This is the middle of an air gripper's body, in which a 24.8 mm piston with an O-ring and a magnet travels 8.3 mm at up to 7 bar. Heights count from its underside. A carrier enters from below, 30.94 mm across to 10.8 and 24.8 across to 13.4, and needs an air seal. The cover sits at 19, with a pocket 30 across and 9.2 deep whose roof stops the piston. The cover and the jaw housing, on which this piece stands, both have three 20 mm flats, 20.7 from the axis; the cover's are joined by 35 mm arcs. Toward each flat a 3 mm lever swings out to radius 18.9 at the underside, and rises 3.9 at radius 15.5. Screws arrive from above (M3, radius 17.7, between flats) and below (M2.5, 17.3 out, 6.5 across, anticlockwise of each flat's middle). Angles count anticlockwise from the front flat, seen from above. A 2.5 mm dowel locates the cover, at radius 19 and 30°; another locates the jaw housing, 17.6 out at the front flat and 7 across, on the side away from the screw. One flat takes an M5 air fitting, whose flow must be limited here. A 4 mm round switch reads the magnet; its groove runs on through the cover at radius 20.3 and 160°. Make 1,000 a year.

The bore must be round, hard and in line with both neighbours. I mill and fine-bore the piece from 6061-T6 plate in two five-axis set-ups and hard anodise it.

- The 25 mm bore continues in a spigot of 29.94 mm, 9 mm high. It centres the cover and gives the piston its full stroke. Its end steps down to 27.6 mm for an O-ring, which leaves a 1.3 mm wall: 0.7 × 12.5 / 1.3 = 7 MPa at 7 bar.
- A 31 mm seat takes the carrier, with a gland above it.
- The fitting feeds a 0.5 mm throttle. It opens into a 26 mm ring recess, so the piston's seal never rubs over the hole's edge on its way in.
- Three notches, 4.2 wide and 4.4 high, clear the levers. They end at radius 19.8, 0.9 mm inside the flats.
- The 4.2 mm switch grooves stop 5.2 mm up; the one in the front flat thus stays 0.8 mm above its notch.

The model, in CadQuery:

```python
"""Cylinder housing."""

from math import atan2, cos, degrees, hypot, radians, sin
import cadquery as cq

JAWS = (0, 120, 240)  # front, rear and left flat, in degrees from +X
BETWEEN = (60, 180, 300)
PITCH = {2: 0.4, 2.5: 0.45, 3: 0.5, 4: 0.7, 5: 0.8}
LEAD_IN = 0.3
EDGE = 0.2
FLAT_X, FLAT_W = 20.7, 20  # three flats, with an arc between each two
SIDE_R = 35
JAW_HOUSING_H = 15
CYLINDER_H = 19
SEAM_Z = JAW_HOUSING_H + CYLINDER_H
GROOVE_D = 4.2  # round slot for 4 mm cylinder switches
GROOVE_FOOT = 5.2  # the grooves end so far above the underside
FRONT_GROOVE = (FLAT_X - 0.7, 0)
SENSOR_HOLE_PITCH, SENSOR_HOLE_DROP, SENSOR_HOLE_DEPTH = 10, 5.5, 4  # two M2.5 beside the front groove
SWITCH_R = 20.3
SWITCH_ANGLE = 160
TOP_SCREW_R = 17.7
TOP_THREAD = 7.5
LOW_SCREW = (17.3, 6.5)
LOW_THREAD = 5
DOWEL_D = 2.5
DOWEL_L = 6
DOWEL_TIGHT = DOWEL_D - 0.02
LOW_DOWEL = (17.6, -7)
TOP_DOWEL_R, TOP_DOWEL_ANGLE = 19, 30
PISTON_STROKE = 8.3
BORE = 25
SEAT_D, SEAT_DEPTH = 31, 11
GLAND_D, GLAND_W = 27.2, 2
INLET_RING_D, INLET_RING_W, INLET_LEAD = 26, 2.2, 0.4  # keeps the piston's seal off the inlet's edge on its way in
NOTCH_W, NOTCH_END, NOTCH_DEPTH, NOTCH_R = 4.2, 19.8, 4.4, 1.1  # room for the levers when they swing out; the ends are flat for 2 mm between their rounded corners
PISTON_H = 6.2
PISTON_CUP = 2.6
CARRIER_H = 16.3
PISTON_LOW_Z = JAW_HOUSING_H + CARRIER_H - PISTON_CUP
POCKET_D, POCKET_DEPTH = 30, PISTON_LOW_Z + PISTON_H + PISTON_STROKE - SEAM_Z
SPIGOT_D, SPIGOT_H, SPIGOT_SEAL_D, SPIGOT_SEAL_W = POCKET_D - 0.06, POCKET_DEPTH - 0.2, 27.6, 1.9
SHUT_PORT_Z = 29.3
PORT_THREAD = 4.8
PORT_CORE = 6
THROTTLE_D = 0.5


def polar(r, angle):
    return r * cos(radians(angle)), r * sin(radians(angle))


def turned(point, angle):
    return polar(hypot(*point), degrees(atan2(point[1], point[0])) + angle)


TOP_SCREWS = [polar(TOP_SCREW_R, a) for a in BETWEEN]
LOW_SCREWS = [turned(LOW_SCREW, a) for a in JAWS]
TOP_DOWEL = polar(TOP_DOWEL_R, TOP_DOWEL_ANGLE)
SWITCH_GROOVE = polar(SWITCH_R, SWITCH_ANGLE)


def radial(angle, r, z):
    """A place on the outside, with z pointing outward."""
    return cq.Workplane(cq.Plane((*polar(r, angle), z), (0, 0, -1), (*polar(1, angle), 0)))


def drill(body, plane, points, d, depth):
    return body.copyWorkplane(plane).pushPoints(points).hole(d, depth)


def core_depth(size, thread):
    return thread + 2.5 * PITCH[size]


def tap(body, plane, points, size, thread, core=None):
    return (
        body.copyWorkplane(plane)
        .pushPoints(points)
        .cboreHole(size - PITCH[size], size, thread, core or core_depth(size, thread))
    )


def ream(body, plane, points, d, depth):
    body = drill(body, plane, points, round(d, 1) - 0.2, depth + 0.6)
    return body.copyWorkplane(plane).pushPoints(points).cskHole(d, d + 2 * EDGE, 90, depth)


GLAND_TOP = SEAT_DEPTH + GLAND_W
INLET_RING_TOP = GLAND_TOP + INLET_RING_W
CYLINDER_BORE = [(0, 0), (SEAT_D / 2 + LEAD_IN, 0), (SEAT_D / 2, LEAD_IN), (SEAT_D / 2, SEAT_DEPTH), (GLAND_D / 2 + LEAD_IN, SEAT_DEPTH),
                 (GLAND_D / 2, SEAT_DEPTH + LEAD_IN), (GLAND_D / 2, GLAND_TOP), (INLET_RING_D / 2, GLAND_TOP), (INLET_RING_D / 2, INLET_RING_TOP),
                 (BORE / 2 + INLET_LEAD, INLET_RING_TOP), (BORE / 2, INLET_RING_TOP + INLET_LEAD), (BORE / 2, CYLINDER_H + SPIGOT_H - LEAD_IN),
                 (BORE / 2 + LEAD_IN, CYLINDER_H + SPIGOT_H), (0, CYLINDER_H + SPIGOT_H)]

# The three flats, joined by arcs that bulge
outline = cq.Workplane("XY").moveTo(FLAT_X, -FLAT_W / 2)
for a in JAWS:
    outline = outline.lineTo(*turned((FLAT_X, FLAT_W / 2), a)).radiusArc(turned((FLAT_X, -FLAT_W / 2), a + 120), -SIDE_R)

housing = outline.close().extrude(CYLINDER_H).faces("<Z or >Z").edges().chamfer(EDGE)

spigot = cq.Workplane("XY").circle(SPIGOT_D / 2).extrude(CYLINDER_H + SPIGOT_H - SPIGOT_SEAL_W)
spigot_end = cq.Workplane("XY").circle(SPIGOT_SEAL_D / 2).extrude(CYLINDER_H + SPIGOT_H)
housing = housing.union(spigot).union(spigot_end).faces(">Z").edges().chamfer(LEAD_IN)

bore = cq.Workplane("XZ").polyline(CYLINDER_BORE).close().revolve(360, (0, 0), (0, 1))
housing = housing.cut(bore)

notch = (
    cq.Workplane("XY")
    .box(NOTCH_END, NOTCH_W, NOTCH_DEPTH, centered=(False, True, False))
    .edges("|Z")
    .edges(">X")
    .fillet(NOTCH_R)
)
for a in JAWS:
    housing = housing.cut(notch.rotate((0, 0, 0), (0, 0, 1), a))

top = cq.Workplane("XY", origin=(0, 0, CYLINDER_H))
housing = drill(housing, top, [FRONT_GROOVE, SWITCH_GROOVE], GROOVE_D, CYLINDER_H - GROOVE_FOOT)
housing = tap(housing, top, TOP_SCREWS, 3, TOP_THREAD)
housing = ream(housing, top, [TOP_DOWEL], DOWEL_TIGHT, DOWEL_L / 2)

# Seen from below, y runs the other way
underside = cq.Workplane(cq.Plane((0, 0, 0), (1, 0, 0), (0, 0, -1)))
housing = tap(housing, underside, [(x, -y) for x, y in LOW_SCREWS], 2.5, LOW_THREAD)
housing = ream(housing, underside, [(LOW_DOWEL[0], -LOW_DOWEL[1])], DOWEL_TIGHT, DOWEL_L / 2)

port = radial(JAWS[1], FLAT_X, SHUT_PORT_Z - JAW_HOUSING_H)
housing = tap(housing, port, [(0, 0)], 5, PORT_THREAD, PORT_CORE)
housing = drill(housing, port, [(0, 0)], THROTTLE_D, FLAT_X - BORE / 2)

front = radial(0, FLAT_X, CYLINDER_H - SENSOR_HOLE_DROP)
housing = tap(housing, front, [(0, s * SENSOR_HOLE_PITCH / 2) for s in (-1, 1)], 2.5, SENSOR_HOLE_DEPTH)

result = housing
```
